Two safety valves stand behind the lid of a steam vessel, on vertical pipes with 19.7 mm ends and 12 mm bores. What is needed is the piece that brings them steam from the vessel's side and carries the pipes. It starts at a 20 mm hole in the 2 mm wall and runs level to the rear. The pipes' axes are 75 and 125 mm from the wall's outer face, and their lower ends sit 9 mm above the hole's axis.

The cabinet's rear panel is 169 mm from the wall. Pressure reaches 2.3 bar, and each valve alone must be able to pass all the steam that a 3.5 kW heater makes. Two thousand a year.

Flow comes first. At 2.3 bar, 3.5 kW boils about 1.6 g/s, or 0.9 L/s of steam. Through the narrowest hole, 11 mm, that is 0.9 L/s / 95 mm² = 9 m/s, slow enough not to throttle a valve.

The piece is turned from 30 mm round 304 bar, which welds to both the vessel and the pipes. Solid bar gives room for the pipe seats: each is a 20 mm hole drilled 6 mm into the top, so the pipe stands located and upright before it is welded. An 11 mm hole leads on into the bore.

A 19.7 mm spigot, 2.5 mm long, centres the bar in the vessel's hole, and its shoulder sets the distance to the pipes. The bore stops at 132 mm, just past the second pipe, so the 145 mm bar closes its own end without a plug. That leaves 24 mm to the rear panel.

The part in FreeCAD (millimetres):

```python
"""Header. The risers are welded into its top (-x)."""

import FreeCAD as App
import Part
from FreeCAD import Vector
import math

POINT = math.tan(math.radians(31))
SPIGOT_L = 2.5
SPIGOT_PLAY = 0.3
HEADER_D = 30
HEADER_L = 145
HEADER_BORE = 12
HEADER_SPIGOT = 20
RISERS_AT = (75, 125)
RISER_SEAT = 6


def rod(d, z0, z1):
    return Part.makeCylinder(d / 2, z1 - z0, Vector(0, 0, z0))


def drilled(d, depth, z):
    """A drilled hole along +x, depth measured from the header's top; it starts 1 mm outside."""
    x = -HEADER_D / 2
    along = Vector(1, 0, 0)
    hole = Part.makeCylinder(d / 2, depth + 1, Vector(x - 1, 0, z), along)
    point = Part.makeCone(d / 2, 0, d / 2 * POINT, Vector(x + depth, 0, z), along)
    return hole.fuse(point)


header = rod(HEADER_D, 0, HEADER_L)
end = [e for e in header.Edges if e.CenterOfMass.z > HEADER_L - 0.01]
header = header.makeChamfer(1, end)
header = header.fuse(rod(HEADER_SPIGOT - SPIGOT_PLAY, -SPIGOT_L, 0))
header = header.cut(rod(HEADER_BORE, -SPIGOT_L, RISERS_AT[1] + HEADER_BORE / 2 + 1))
for z in RISERS_AT:
    header = header.cut(drilled(HEADER_SPIGOT, RISER_SEAT, z))
    header = header.cut(drilled(HEADER_BORE - 1, HEADER_D / 2 - 2, z))

result = header.removeSplitter()
Part.show(result)
```
